Motor worm for a toy robot's wheel drive. Measure along the motor shaft from the motor's front face.

- Shaft: 1.0 mm, ending at 8.5 mm. A straight knurl, 1.08 mm across, runs from 1.8 to 6.8 mm.
- Keep the first 1.3 mm free for a stop that holds the motor.
- Gear: 22 straight nylon teeth, module 0.5, 2 mm wide. Its axis crosses at right angles, 5.5 mm from the motor and 7.5 mm from the shaft. One turn of the worm moves it by one tooth.
- Direction: right-hand thread.
- Torque: 0.8 mN·m stalled; about 4,040 rpm in grease.
- The worm must not slip or creep on the shaft, and assemblers have only a small hand press.
- The wheel behind it should not roll freely when the toy is pushed.

400,000 a year.

One tooth per turn means one start with a lead of 1.57 mm. The gear's pitch radius is 5.5 mm, which leaves a pitch diameter of 4 mm for the worm. The lead angle is then 7.1 degrees. With grease I expect a friction angle near 7.9, so the worm should just hold the wheel.

The gear's teeth are straight and the thread crosses them aslant. A normal thread, half the lead thick, would jam, so I make it 0.66 mm.

Acetal suits the nylon gear and presses on without glue. The 0.99 mm bore centres on the plain shaft and the knurl bites in; at 0.8 mN·m it has to hold only 1.6 N round the shaft's surface and the thread's thrust of 1.5 N along it, 2.2 N together. At the thread's root 0.9 mm of wall remains round the bore.

The worm is 7.2 mm long and fills the shaft from 1.3 mm to its end. Chamfers of 0.7 mm take the thin thread ends off. Three slides, 120 degrees apart, form the thread round the pin that forms the bore. Two halves wouldn't draw cleanly: on either side of their parting line the thread's slant outruns the slope of one flank, which would stand up to 0.06 mm in the steel's way. A slide reaches only 60 degrees to either side of its pull. There, at the root, the flank's slope gives tan 20° × cos 60° = 0.182, and the slant takes 1.57 / (2π × 1.4) × sin 60° = 0.155. The 0.027 left over is 1.5 degrees of draft. Such a mould costs more than two halves, but the thread keeps its full 0.66 mm all the way round.

CAD program (build123d, mm):

```python
"""Worm. One right-hand start; on the x axis the groove's middle lies at whole leads.
z runs along the shaft, away from the motor; z = 0 is the worm's end, 1.3 mm from the motor's front face.
Moulded in three slides, 120 degrees apart: in two halves the thread would be undercut."""

import math
from build123d import *

LEAD_IN = 0.3  # chamfer on the bore's mouth toward the motor
MODULE = 0.5
WORM_D = 4
WORM_LONG = 7.2
WORM_THREAD = 0.66
LEAD = math.pi * MODULE
WORM_BORE = 0.99


def above_and_below(points):
    return [*points, *((u, -v) for u, v in reversed(points) if v)]


def mouths(part, radius):
    """The two end circles of the bore on the z axis that has this radius."""
    rims = part.edges().filter_by(GeomType.CIRCLE).filter_by(lambda e: abs(e.radius - radius) < 0.001).sort_by(Axis.Z)
    return [rims[0], rims[-1]]


tip, root = WORM_D / 2 + 0.9 * MODULE, WORM_D / 2 - 1.2 * MODULE
flank = [(r, (LEAD - WORM_THREAD) / 2 + (r - WORM_D / 2) * math.tan(math.radians(20))) for r in (root, tip + 0.1)]
with BuildPart() as groove:
    with BuildLine():
        Helix(LEAD, LEAD, WORM_D / 2)
    with BuildSketch(Plane.XZ):
        Polygon(*above_and_below(flank), align=None)
    sweep(is_frenet=True)
with BuildPart() as worm:
    Cylinder(tip, WORM_LONG, rotation=(0, 0, 37), align=(Align.CENTER, Align.CENTER, Align.MIN))
    chamfer(worm.edges().filter_by(GeomType.CIRCLE), 0.7)
    for k in range(-1, math.ceil(WORM_LONG / LEAD) + 1):
        add(Pos(0, 0, k * LEAD) * groove.part, mode=Mode.SUBTRACT)
    with BuildSketch():
        Circle(WORM_BORE / 2)
    extrude(amount=WORM_LONG, mode=Mode.SUBTRACT)
    chamfer(mouths(worm, WORM_BORE / 2)[0], LEAD_IN)

result = worm.part
```
